- Joins an underwater motor pod to the tube that steers it, and passes the motor's leads.
- Datum: the steering axis on the pod's top flat. Sizes in mm; x runs aft.
- Pod: flat from x = -25 to 29, 29.4 wide, with M4 threads at x = -18 and 24 and a 20 mm lead port at the axis. Behind the flat the round pod rises 4.
- Tube: 21.95 outside, 18 inside. Two 2.5 mm cross holes, 24 up, face aft at 45° to each side. Its collar sits 34 up, on a 2 mm plate that covers this part.
- A rubber disc, 21.8 × 2, is squeezed to 1.6 under the tube's end. The tube is bonded in with epoxy, and resin is poured into it round the leads, 70 high on the disc; both keep water that passes the set screws out of the pod.
- Loads: 140 N thrust and 800 N grounding, both 25 below the flat.
- Submerged in river water at up to 4 m/s; the joint with the pod must be watertight.
- 120 a year.

Collar and plate fix the height at 32. The rest is a matter of low drag around a 22 mm socket. I mill it from 6061-T6, then hard-anodise and paint it for life under water. The socket is bored 22.05, as a hard coat of 0.05 closes it to the 22 of the model, and the M4 threads are plugged. Paint stays out of the socket and off the foot, where it would spoil fit and seal.

- **Section:** a foil 29 thick, just inside the pod's flat, with an elliptic nose 25 ahead of the axis and a long tail. It leaves 3.5 mm beside the socket.
- **Socket:** 27 deep, so the tube enters 25.4 and squeezes the disc on the floor. An 18 bore leads on to the pod.
- **Foot:** a groove 1.1 deep for a 22 × 1.5 O-ring. The tail is cut away by 4.2 behind the flat, to clear the round pod.
- **Screws:** two through holes for M4. Grounding puts 800 × 25 = 20 N m on the foot, about 420 N in the more loaded screw.
- **Set screws:** two M4 threads meet the tube's cross holes. Each starts in a 7 mm spot face, so that drill and tap enter the curved flank squarely.

The model, in build123d:

```python
"""Strut."""

from build123d import *

SIDES = (-1, 1)  # port, starboard
PROP_Z = 62
M4_CLEAR = 4.5
LEAD_IN = 0.3
STEM_BUSH = (22, 25, 15, 32, 1.5)  # bore, seat, length, flange, flange's thickness
STRUT_HIGH, STRUT_FOIL, STRUT_SCREWS, STRUT_RELIEF = 32, (25, 58, 29), (-18, 24), 4.2  # a foil: ahead of the stem, aft of it, thickness
CAN_FLAT = 25
FLAT_AFT = 29
CABLE_BORE = 18
STEM_SOCKET = 27
FOOT_GROOVE = (22, 26, 1.1)  # O-ring 22 x 1.5 between strut and can: inside, outside, depth
FOIL_TAIL = 1.5  # radius of a trailing edge
VENTILATION_PLATE = 2
STRUT_Z = PROP_Z + CAN_FLAT
STEM_Z = STRUT_Z + STRUT_HIGH + VENTILATION_PLATE
STRUT_DOG_DOWN, DOG_ANGLE = 10, 45
DOG_SPOT_D, DOG_SPOT_R = 7, 17  # spot faces in the strut's flanks, square to the set screws and flush with their ends: diameter, and floor from the stem's axis
POD_D = 58
UP, DOWN = (Align.CENTER, Align.CENTER, Align.MIN), (Align.CENTER, Align.CENTER, Align.MAX)


def turned_section(outside, bore=0):
    """Half the section of a turned piece, in the XZ plane. bore: a diameter right through, or a profile."""
    if not isinstance(bore, list):
        bore = [(bore, outside[0][1]), (bore, outside[-1][1])]
    points, edges = outside + [p[:2] for p in bore[::-1]], []
    if bore[0][0] == 0 and outside[0][0] == 0 or bore[0][1] != outside[0][1]:
        points.append((0, outside[0][1]))
    for a, b in zip(points, points[1:] + [points[0][:2]]):
        start, end = (a[0] / 2, a[1]), (b[0] / 2, b[1])
        if start != end:
            with BuildLine(mode=Mode.PRIVATE) as line:
                RadiusArc(start, end, -b[2]) if len(b) > 2 else Line(start, end)
            edges += line.edges()
    return Plane.XZ * Face(Wire(edges))


def groove(d0, d1, z, wide):
    """The section of a ring between two diameters."""
    return turned_section([(max(d0, d1), z), (max(d0, d1), z + wide)], min(d0, d1))


def foil(fore, aft, thick):
    """A streamlined section, thickest at the origin: an elliptic nose, and two arcs to a rounded tail."""
    with BuildSketch(mode=Mode.PRIVATE) as section:
        with BuildLine():
            add(Edge.make_ellipse(fore, thick / 2, start_angle=90, end_angle=270))
            for s in SIDES:
                TangentArc((0, s * thick / 2), (aft, 0), tangent=(1, 0))
        make_face()
        fillet(section.vertices().sort_by(Axis.X)[-1], FOIL_TAIL)
    return section.face()


ALONG_X = Rot(0, 90, 0)
STRUT_SPOTS = [Rot(0, 0, s * DOG_ANGLE) * Pos(DOG_SPOT_R, 0, STEM_Z - STRUT_Z - STRUT_DOG_DOWN) * ALONG_X for s in SIDES]

with BuildPart() as strut:
    extrude(foil(*STRUT_FOIL), amount=STRUT_HIGH, dir=(0, 0, 1))
    with Locations((FLAT_AFT, 0)):
        Box(POD_D, POD_D, STRUT_RELIEF, align=(Align.MIN, Align.CENTER, Align.MIN), mode=Mode.SUBTRACT)  # its tail clears the can
    Hole(CABLE_BORE / 2)
    revolve(groove(*FOOT_GROOVE[:2], 0, FOOT_GROOVE[2]), Axis.Z, mode=Mode.SUBTRACT)
    with Locations([(x, 0) for x in STRUT_SCREWS]):
        Hole(M4_CLEAR / 2)
    with Locations((0, 0, STRUT_HIGH)):
        Hole(STEM_BUSH[0] / 2, STEM_SOCKET)
    with Locations(STRUT_SPOTS):
        Cylinder(DOG_SPOT_D / 2, STRUT_FOIL[2], align=UP, mode=Mode.SUBTRACT)
        Cylinder(2, DOG_SPOT_R - CABLE_BORE / 2, align=DOWN, mode=Mode.SUBTRACT)  # M4
    chamfer([e for e in strut.edges().filter_by(GeomType.CIRCLE).group_by(Axis.Z)[-1] if abs(e.radius - STEM_BUSH[0] / 2) < 0.01], LEAD_IN)

result = strut.part
```
